A quadcopter lands on its four arm tips, and each tip needs a foot that also shields its curved edge. This version serves the front left and rear right tips, 400 a year.

Datum, as at the front left: the motor's axis, x forward, y left; heights from the arm's underside. The arm is 4 mm thick, and its curved front edge lies about 18 mm from the axis. It has a rounded window from x = 7.7 to 15.3 and y = -11.4 to 1.2. The motor's bell turns 3.6 mm above the arm.

Four M2 cap screws come up from below on a 12 mm circle, the first at 26° from x. Their heads are 3.8 across and 2 high. Each bears on a metal bush with a 5.8 by 0.4 flange and a 4.54 shank that reaches 1.2 beyond the flange to the arm. The bushes are pressed into this piece and hold it.

Other screw heads on the frame hang 3.65 mm below the arms and must not touch the ground. Only rigid filament is available.

The frame's screw heads fix the height: a sole 4 mm below the arm keeps them 0.35 mm off a flat floor. The motor screws must not become the feet either, so they sit in pockets 6.2 mm wide and 2.8 mm deep, and their heads end 0.4 mm inside the sole.

Above each pocket a 1.2 mm web carries the bush, as long as the shank beyond its flange. The seat is reamed to 4.5 mm for the press fit. Such a roof would sag if printed over an open pocket, so its first two layers are cut as pairs of bridges, one across the other.

PETG is printed sole down. A rim about 2.5 mm thick wraps the arm's front edge and stands 0.4 mm above it. A pad fills the window with 0.2 mm of play and rises 1.6 mm above the arm, 2 mm below the bell. Rim and pad take sideways knocks off the screws. The foot is bevelled outward, and a 3 mm hole lies under the shaft.

CAD program (build123d, mm):

```python
"""Arm guard. The rim wraps the arm's crescent and the pad rises through its window. The craft stands on the sole, in which the motor screws lie sunk. Here z = 0 is the sole; the arm's underside lies at z = 4."""

import math
from build123d import *

ARM_Z = 4
PRINT_LAYER, PRINT_PLAY = 0.2, 0.2  # the play is on each side
TIP = [(9.3, -11, 6), (16, -17.5, 0.6), (20.3, -4.5, 28), (13.7, 8.3, 2), (6, 7, 5), (-0.4, 9.4, 2), (-2.4, 13, 3.4), (-8.7, 9.9, 3.4), (-7, 6.3, 2)]
TIP_WINDOW = [(7.7, 1.2, 3.6), (7.7, -11.4, 4.2), (15.3, -11.4, 2.4), (15, 1.2, 3.6)]
MOTOR_PCD = 12
SLOT_ANGLE = 26
RIM_ROUND = 1.2
GUARD_SOLE = [(8, 6.6, 0), (1, 8.3, 2), (-5.1, 10.4, 3.9), (-10.4, -5.1, 3.9), (3, -10, 4), (9.5, -10.5, 2)]
GUARD = [(10.9, -15.2, 0), (17, -22.4, 1.4), (23.3, -5, 31), (15.4, 11.4, 4.5), (8.5, 10, 0), *GUARD_SOLE]
GUARD_FOOT = [(10.9, -13.4, 0), (15.6, -19, 1.2), (20.1, -5, 27), (13.6, 8.4, 3), (8.5, 7.6, 0), *GUARD_SOLE]
GUARD_BEVEL, GUARD_TOP, GUARD_PAD_TOP = 3.3, 8.4, 9.6
GUARD_WEB, GUARD_POCKET, GUARD_DRAIN = 1.2, 6.2, 3
BUSH_SEAT = 4.5


def polar(r, angle, about=(0, 0)):
    return about[0] + r * math.cos(math.radians(angle)), about[1] + r * math.sin(math.radians(angle))


def outline(corners):
    """A face from corners (x, y, radius). Two radii that want more than their edge's length share it."""
    points, count = [Vector(x, y) for x, y, _ in corners], len(corners)
    ways = [((points[k - 1] - p).normalized(), (points[(k + 1) % count] - p).normalized()) for k, p in enumerate(points)]
    halves = [math.radians(a.get_angle(b)) / 2 for a, b in ways]
    wants = [c[2] / math.tan(h) for c, h in zip(corners, halves)]
    shares = [min(1, (points[k] - points[k - 1]).length / max(wants[k] + wants[k - 1], 1e-9)) for k in range(count)]
    cuts = [w * min(shares[k], shares[(k + 1) % count]) for k, w in enumerate(wants)]
    edges = []
    for k, (p, (a, b), h, cut) in enumerate(zip(points, ways, halves, cuts)):
        last = points[k - 1] + ways[k - 1][1] * cuts[k - 1]
        if (p + a * cut - last).length > 1e-6:
            edges.append(Edge.make_line(last, p + a * cut))
        if cut > 1e-6:
            edges.append(Edge.make_three_point_arc(p + a * cut, p + (a + b).normalized() * cut * (1 - math.sin(h)) / math.cos(h), p + b * cut))
    face = Face(Wire(edges))
    return face if face.normal_at().Z > 0 else -face


def grown(face, by):
    wider = Face(face.outer_wire().offset_2d(by))
    return wider if wider.normal_at().Z > 0 else -wider


def motor_holes(radius=MOTOR_PCD / 2):
    return [polar(radius, SLOT_ANGLE + 90 * k) for k in range(4)]


span = BUSH_SEAT + PRINT_PLAY / 2
with BuildPart() as part:
    for z, corners in ((0, GUARD_FOOT), (GUARD_BEVEL, GUARD)):
        with BuildSketch(Plane.XY.offset(z)):
            add(outline(corners))
    loft(ruled=True)
    extrude(part.faces().sort_by(Axis.Z)[-1], amount=GUARD_TOP - GUARD_BEVEL)
    fillet(part.edges().group_by(Axis.Z)[-1].filter_by(lambda e: e.center().X > 11), RIM_ROUND)
    with BuildSketch(Plane.XY.offset(ARM_Z)):
        add(grown(outline([(1.5, -20, 0), *TIP[:5], (-0.4, 12, 0), (-14, 12, 0), (-14, -20, 0)]), PRINT_PLAY))
    extrude(amount=GUARD_TOP, mode=Mode.SUBTRACT)
    with BuildSketch(Plane.XY.offset(ARM_Z)):
        add(grown(outline(TIP_WINDOW), -PRINT_PLAY))
    extrude(amount=GUARD_PAD_TOP - ARM_Z)
    fillet(part.edges().group_by(Axis.Z)[-1], RIM_ROUND)
    Hole(GUARD_DRAIN / 2)
    with Locations(*[Location((x, y, 0), (180, 0, 0)) for x, y in motor_holes()]):
        CounterBoreHole(BUSH_SEAT / 2, GUARD_POCKET / 2, ARM_Z - GUARD_WEB)
    for layer, length in enumerate((GUARD_POCKET + 2, span)):  # each pocket's roof prints as two pairs of bridges
        with BuildSketch(Plane.XY.offset(ARM_Z - GUARD_WEB + layer * PRINT_LAYER)):
            with Locations(*motor_holes()):
                RectangleRounded(length, span, 1)
                Circle(GUARD_POCKET / 2, mode=Mode.INTERSECT)
        extrude(amount=PRINT_LAYER, mode=Mode.SUBTRACT)

result = part.part
```
